The head sheave of a crane's boom turns on a pin whose bosses, 80 mm in diameter, pass through the boom's 3 mm side plates. These plates need strengthening round the bosses. From the pin's centre, the boom ends 150 mm farther out; its side plate reaches 115 mm down and 183 mm up. Two M6 screws of a line guide pass through, 90 mm below the pin, one 60 mm inward and one 100 mm outward. When the hoist's brake slips, each side carries 7.7 kN in its own plane; a snagged line adds 0.86 kN square to the plate. Outdoors at sea, painted. Both sides of five cranes: ten a year.

In its own plane the thin plate would do: 7.7 kN on an 80 mm boss through 3 mm is 32 MPa. The sideways pull is what bends it. A 5 mm doubler is welded on, round its edge and to the boss. Between these welds the two plates bend each for itself, and share the moment as 3³ to 5³. The doubler takes 125/152 of it, and the highest bending stress falls to (3/5)² × 125/152 = 0.30 of the thin plate's, about 3.4 times less. Only a solid 8 mm plate would reach (8/3)², about seven times.

It is laser-cut from S355, the boom's own steel. Being flat, one shape serves both sides.

The plate runs from 350 mm inward of the pin to 144 mm outward. The end and the top stay at least 6 mm inside the side plate's edges, which leaves a land for the fillet weld. Its inner end is rounded to 95 mm, so the stiffness does not change at a sharp corner. The lower edge hangs 18 mm below the side plate.

The boss's hole is 80.3 mm, so that the boss slides in before welding. Two holes of 6.6 mm take the guide's screws, and two of 36 mm lie farther in.

CAD program (build123d, mm):

```python
"""Boom head doubler.

The origin is the boom's pivot, not the sheave's pin: x runs outward along the boom, z up toward its back, and the pin is at HEAD_SHEAVE.
"""

from functools import cache
from build123d import *

BOOM_END = 2650
BOOM_BELLY = -200
BOOM_BACK = (160, 98)
BOSS_D = 80
DOUBLER_T = 5
BOOM_LAND = 6
HEAD_SHEAVE = (2500, -85)
STEEL = "structural steel S355"
YELLOW = "#f9b800 paint"
PIECES = {}


def piece(name, **entry):
    def register(make):
        PIECES[name] = entry
        make = cache(make)
        make.piece = name
        return make
    return register


def made(name, material, finish, **more):
    return piece(name, folder=name.lower().replace(" ", "_"), material=material, finish=finish, **more)


def grid(us, vs):
    return [(u, v) for u in us for v in vs]


def both(size):
    return -size, size


def outline(points):
    """A face from its corners, (u, v) or (u, v, radius)."""
    with BuildSketch() as shape:
        Polygon(*[p[:2] for p in points], align=None)
        for u, v, r in (p for p in points if len(p) > 2 and p[2]):
            fillet(shape.vertices().sort_by_distance((u, v, 0))[0], r)
    face = shape.sketch.face()
    return face if face.normal_at().Z > 0 else -face


SIDE = Plane.XZ


def plate(plane, t, rim, holes=(), windows=(), discs=()):
    """A flat plate; a SIDE plate lies evenly about y = 0. holes and discs are (diameter, centres)."""
    with BuildPart() as part:
        with BuildSketch(plane.offset(-t / 2) if plane is SIDE else plane):
            if rim:
                add(outline(rim) if isinstance(rim, list) else rim)
            for mode, rounds in ((Mode.ADD, discs), (Mode.SUBTRACT, holes)):
                for d, centres in rounds:
                    with Locations(*centres):
                        Circle(d / 2, mode=mode)
            for window in windows:
                add(outline(window), mode=Mode.SUBTRACT)
        extrude(amount=t)
    return part.part


CLEAR = {3: 3.4, 4: 4.5, 5: 5.5, 6: 6.6, 8: 9, 10: 11, 12: 13.5, 16: 17.5}
HOLE_PLAY = 0.3


def around(centres, points):
    return [(u + a, v + b) for u, v in centres for a, b in points]


GUIDE_X = 2520
GUIDE_HOLES = grid(both(80), [-175])
GUIDE_SCREWS = around([(GUIDE_X, 0)], GUIDE_HOLES)


@made("Boom head doubler", STEEL, YELLOW)
def make_boom_head_doubler():
    top, back = BOOM_END - BOOM_LAND, BOOM_BACK[1] - BOOM_LAND
    rim = [(2390, BOOM_BELLY - 18, 20), (top, BOOM_BELLY - 18, 30), (top, back, 20), (2150, back, 95), (2150, back - 200, 95),
           (2330, back - 200, 30)]
    return plate(SIDE, DOUBLER_T, rim, [(BOSS_D + HOLE_PLAY, [HEAD_SHEAVE]), (36, [(2270, -45), (2400, 25)]), (CLEAR[6], GUIDE_SCREWS)])


result = make_boom_head_doubler()
```
